Below a swinging arm, two rollers run on a round column and take the arm's overturning moment. This piece holds the rollers at the foot of a post that hangs from the arm.

Datum: the column's axis, with x along the arm.

- Column: 165 diameter; it must never touch.
- Post: box section, 50 wide and 80 along x, centred at x = 135. It stands on the top face and is joined for good.
- Roller axles: 108.5 from the axis, 30° to each side of x. Each screws into an eccentric nut with a 27.95 spigot, 14 long, and a throw of 1. The nut enters from below, and the axle draws it up against a washer on top.
- Each roller pushes outward with up to 7.6 kN, 29 above the top face.
- Water that gets into the post must drain.
- 300 needed a year.

This is a flat bracket with accurate holes, so I laser-cut it from 15 mm S235 plate. The thickness is 1 more than the nut's spigot, so the axle clamps the plate and not the spigot's end.

A round cut of 86.5 radius clears the column by 4. Each ear is rounded at 24 about its roller's axis, which leaves 8 of metal between the 28 hole and the column's cut. From the ears the outline runs in straight to two rounded corners, which stand 10 beyond the post's outer face.

Each nut's hole is 1 off the roller's axis, square to the line from the column. From that middle setting, turning the nut moves the roller in or out, and both can be brought to bear. The two holes are drilled under size and reamed to 28 in a jig after the post is welded on; a drill alone would cut them too wide for the 27.95 spigot.

A 16 hole under the post lets water out.

The part in CadQuery (millimetres):

```python
"""Roller plate."""

from math import acos, atan2, cos, degrees, hypot, radians, sin
import cadquery as cq

COLUMN_D = 165
DRAIN_D = 16  # under the drop post
ROLLER_D = 52
ROLLER_ANGLE = 30
ROLLER_R = (COLUMN_D + ROLLER_D) / 2
ROLLER_PLATE_T, ROLLER_PLATE_EAR, ROLLER_PLATE_GAP, ROLLER_PLATE_R = 15, 24, 4, 10
ECCENTRIC_D = 28
ECCENTRIC_THROW = 1
DROP_POST, DROP_POST_X = (50, 80, 3), 135
BRACE_X = DROP_POST_X + DROP_POST[1] / 2


def polar(r, angle, about=(0, 0)):
    return (about[0] + r * cos(radians(angle)), about[1] + r * sin(radians(angle)))


ROLLERS = [polar(ROLLER_R, side * ROLLER_ANGLE) for side in (1, -1)]
ECCENTRICS = [polar(ECCENTRIC_THROW, side * (ROLLER_ANGLE - 90), centre) for side, centre in zip((1, -1), ROLLERS)]


def lobes(*circles):
    """The outline of a band round circles (x, y, r), given anticlockwise."""
    corners = []
    for (x0, y0, r0), (x1, y1, r1) in zip(circles, circles[1:] + circles[:1]):
        normal = degrees(atan2(y1 - y0, x1 - x0) - acos((r0 - r1) / hypot(x1 - x0, y1 - y0)))
        corners.append((polar(r0, normal, (x0, y0)), polar(r1, normal, (x1, y1)), normal))
    outline = cq.Workplane("XY").moveTo(*corners[0][0])
    for (_, end, normal), (after, _, next_normal), (x, y, r) in zip(corners, corners[1:] + corners[:1], circles[1:] + circles[:1]):
        middle = polar(r, normal + (next_normal - normal) % 360 / 2, (x, y))
        outline = outline.lineTo(*end).threePointArc(middle, after)
    return outline.close()


nose = [(BRACE_X, side * DROP_POST[0] / 2, ROLLER_PLATE_R) for side in (-1, 1)]
result = (
    lobes((*ROLLERS[0], ROLLER_PLATE_EAR), (*ROLLERS[1], ROLLER_PLATE_EAR), *nose)
    .extrude(ROLLER_PLATE_T)
    .pushPoints([(0, 0)])
    .circle(COLUMN_D / 2 + ROLLER_PLATE_GAP)
    .cutThruAll()
    .pushPoints(ECCENTRICS)
    .circle(ECCENTRIC_D / 2)
    .cutThruAll()
    .pushPoints([(DROP_POST_X, 0)])
    .circle(DRAIN_D / 2)
    .cutThruAll()
)
```
